- Front plate of the control box on an outdoor cable reel. It presses a rubber gasket against the box so that rain stays out round the controls, and it holds four small lamps.
- Datum: the middle of the row of controls; x to the right, z up.
- Controls, each clamped through plate, gasket and box by its own nut: a 19 mm switch at x -94, a 22 mm stop button at x 94, and 12 mm buttons at x -47, -16, 16 and 47.
- Lamps of 5 mm, glued in, 13 mm below the four buttons.
- Gasket: 248 x 41 x 1 mm, centred on the datum.
- The box's front is 1.2 mm sheet.
- Load: a hand's blow on the stop button.
- 40 a year.

The controls' nuts do the clamping, so the plate only has to spread their force over the rubber. A flat blank of 5052 aluminium, 0.91 mm thick, is enough: the box's sheet backs it up, and the alloy stands rain without a coating.

It is laser-cut in one pass, holes and outline together, and needs no tool of its own. Holes are 0.2 or 0.3 mm larger than the threads and lamps, at 19.2, 22.3, 12.2 and 5.2 mm, so controls drop through plate, gasket and box without filing.

The outline is 243 x 36 mm with 3 mm corners. That leaves 2.5 mm of gasket showing all round, so the metal edge never overhangs the rubber. Below the lamp holes 2.4 mm of metal remains, and 4.3 mm stands between each lamp and its button.

The model, in build123d:

```python
"""Button plate, drawn flat: x to the right, y up from the row of controls (the brief's z), z outward from the gasket."""

from build123d import *

CUT = Mode.SUBTRACT
BUTTON_Z, REEL_BUTTONS, POWER_X, STOP_X, BUTTON_PLATE = 387, (-47, -16, 16, 47), -94, 94, (243, 36, 0.91)
BOX_PILOT_Z = 374


def oblong(u, v, radius=0):
    """A rectangle from u[0] to u[1] and v[0] to v[1]; one number is a centred width."""
    (u0, u1), (v0, v1) = [w if isinstance(w, tuple) else (-w / 2, w / 2) for w in (u, v)]
    with BuildSketch(mode=Mode.PRIVATE) as sketch:
        with Locations(((u0 + u1) / 2, (v0 + v1) / 2)):
            if not radius:
                Rectangle(abs(u1 - u0), abs(v1 - v0))
            elif radius * 2 < min(u1 - u0, v1 - v0) - 1e-6:
                RectangleRounded(u1 - u0, v1 - v0, radius)
            else:
                SlotOverall(max(u1 - u0, v1 - v0), 2 * radius, rotation=90 * (v1 - v0 > u1 - u0))
    return sketch.sketch


def discs(d, points=((0, 0),)):
    with BuildSketch(mode=Mode.PRIVATE) as sketch:
        with Locations(*points):
            Circle(d / 2)
    return sketch.sketch


def pad(sketch, axis, start, end, mode=Mode.ADD):
    """Extrudes a sketch along "x" (it lies in y, z), "y" (in x, z) or "z" (in x, y)."""
    low, high = sorted((start, end))
    plane = {"x": Plane.YZ.offset(low), "y": Plane.XZ.offset(-high), "z": Plane.XY.offset(low)}[axis]
    extrude([plane * face for face in sketch.faces()], amount=high - low, dir=plane.z_dir, mode=mode)


def box_front_holes():
    """x, z and diameter; here z is the height over the ground, and the row of controls lies at BUTTON_Z."""
    return [(POWER_X, BUTTON_Z, 19.2), (STOP_X, BUTTON_Z, 22.3)] + [(x, z, d) for x in REEL_BUTTONS for z, d in ((BUTTON_Z, 12.2), (BOX_PILOT_Z, 5.2))]


size = BUTTON_PLATE

with BuildPart() as plate:
    pad(oblong(*size[:2], 3), "z", 0, size[2])
    for x, z, d in box_front_holes():
        pad(discs(d, [(x, z - BUTTON_Z)]), "z", 0, size[2], CUT)

result = plate.part
```
